A servo's position sensor must follow the output shaft without play in turning, yet feel none of the shaft's side loads, although the two axes may lie up to 0.1 mm apart in any direction; this piece joins them. The sensor's spindle is 2.4 mm across with two flats 1.5 mm apart and 1.8 mm long, above a shoulder; the shaft has a pocket over it, 4.8 mm across with flats 3.9 mm apart, whose roof is 2.0 mm above that shoulder. It carries only the sensor's light drag, over 95° each way, is dropped on by hand before the shaft comes down over it, and is needed 20,000 times a year.

Two axes that don't quite meet can still turn together through a cross coupling: one pair of flats slides along x, the other along y. So the key has outer flats for the pocket and, at right angles to them, inner flats for the spindle. Its rounds are 4.6 mm outside and 2.6 mm inside, which gives 0.1 mm of float each way in both directions.

Flats that slide freely would also rattle, and that would show as hunting at the servo's horn. I therefore leave 0.1 mm on each pair and bridge it with small ribs, two on every flat. They measure 3.99 mm over the outside and 1.41 mm between the inside ones, 0.09 mm tight on each neighbour.

Such ribs must give, so the key is plain nylon without glass, moulded. It is 1.8 mm high, as long as the spindle's flats, with 0.2 mm left under the roof. The ribs stop 0.3 mm below the top, and the top edge is chamfered, so that the pocket finds its way on.

The model, in CadQuery:

```python
"""Drive key. A cross coupling: it slides along x in the output gear and along y on the potentiometer's flats; its ribs leave no play in turning."""

import math

import cadquery as cq

LEAD_IN = 0.3
SMALL_LEAD_IN = 0.15
CRUSH = 0.09
KEY_D, KEY_FLATS, KEY_H, KEY_PLAY, KEY_FLOAT = 4.6, 3.8, 1.8, 0.1, 0.2
KEY_RIB_R, KEY_RIB_PITCH = 0.25, (1.8, 1.2)  # crush ribs on its outer and inner flats
POT_SHAFT = 2.4
POT_FLATS = 1.5


def double_d(d, flats, height):
    r, y = d / 2, flats / 2
    x = math.sqrt(r**2 - y**2)
    return (
        cq.Workplane("XY")
        .moveTo(-x, -y)
        .lineTo(x, -y)
        .threePointArc((r, 0), (x, y))
        .lineTo(-x, y)
        .threePointArc((-r, 0), (-x, -y))
        .close()
        .extrude(height)
    )


proud = KEY_PLAY + CRUSH
bore = double_d(POT_SHAFT + KEY_FLOAT, POT_FLATS + KEY_PLAY, KEY_H).rotate((0, 0, 0), (0, 0, 1), 90)
ribs = (
    cq.Workplane("XY")
    .rarray(KEY_RIB_PITCH[0], KEY_FLATS + proud - 2 * KEY_RIB_R, 2, 2)
    .circle(KEY_RIB_R)
    .rarray(POT_FLATS - CRUSH + 2 * KEY_RIB_R, KEY_RIB_PITCH[1], 2, 2)
    .circle(KEY_RIB_R)
    .extrude(KEY_H - LEAD_IN)
)
key = (
    double_d(KEY_D, KEY_FLATS, KEY_H)
    .faces(">Z")
    .edges()
    .chamfer(SMALL_LEAD_IN)
    .cut(bore)
    .union(ribs)
)

result = key
```
